Two draw-wire sensors measure how far a truck's mast has risen: each pays out a thin wire whose end travels 2,750 mm up with the moving frame. The part holds one wire end. The frame offers a flat upright face, 70 mm high, and the wire must hang plumb 27 mm ahead of it. The end is a swivel with an M6 stud 8 mm long, screwed in from below, 18 mm above the face's lower edge. The wire pulls with a few newtons only. It must survive fitters' spanners and -25 °C. 300 a year.

The wire's pull is negligible, so thread and handling set the size. An 8 mm plate of S235 gives the M6 stud thread over its whole 8 mm, without a nut that could work loose at the top of a mast. The stud could shake loose too, so it is set with threadlocker.

The lug is 24 mm wide and 39 mm long and is welded by its square end to the frame's face. The threaded hole sits 27 mm out, with 9 mm of steel around it, and the two free corners are rounded to 8 mm. That is stout enough to take a knock without bending. A lug bent up or down would read as a false height, millimetre for millimetre. A wire slightly off plumb hardly changes the reading, but it must stay off the fixed mast's cross ties, 12 mm behind it.

It lies flat, so the stud enters square from below and the wire hangs straight. Laser cutting gives the outline in one pass, and only the thread is added.

CAD program (CadQuery, mm):

```python
"""Wire lug. Holds the end of a height sensor's wire plumb over the sensor's outlet, 12 clear of the fixed mast's cross ties.
Drawn upside down: the face at z = 0 is the underside, where the stud enters; the end at +x is welded to the frame"""

import cadquery as cq

TIE_X = 675
TIE_T = 20
BAND_X = 685
BAND_T = 15
WIRE_OUTLET = (30, 22, 50)
WIRE_LUG_T = 8

WIRE_X = TIE_X - TIE_T / 2 - WIRE_OUTLET[1]

length = BAND_X - BAND_T - WIRE_X
result = (
    cq.Workplane("XY")
    .moveTo((length - 12) / 2, 0)
    .rect(length + 12, 24)
    .extrude(-WIRE_LUG_T)
    .edges("|Z and <X")
    .fillet(8)
    .faces(">Z")
    .workplane(origin=(0, 0, 0))
    .hole(6)
)
```
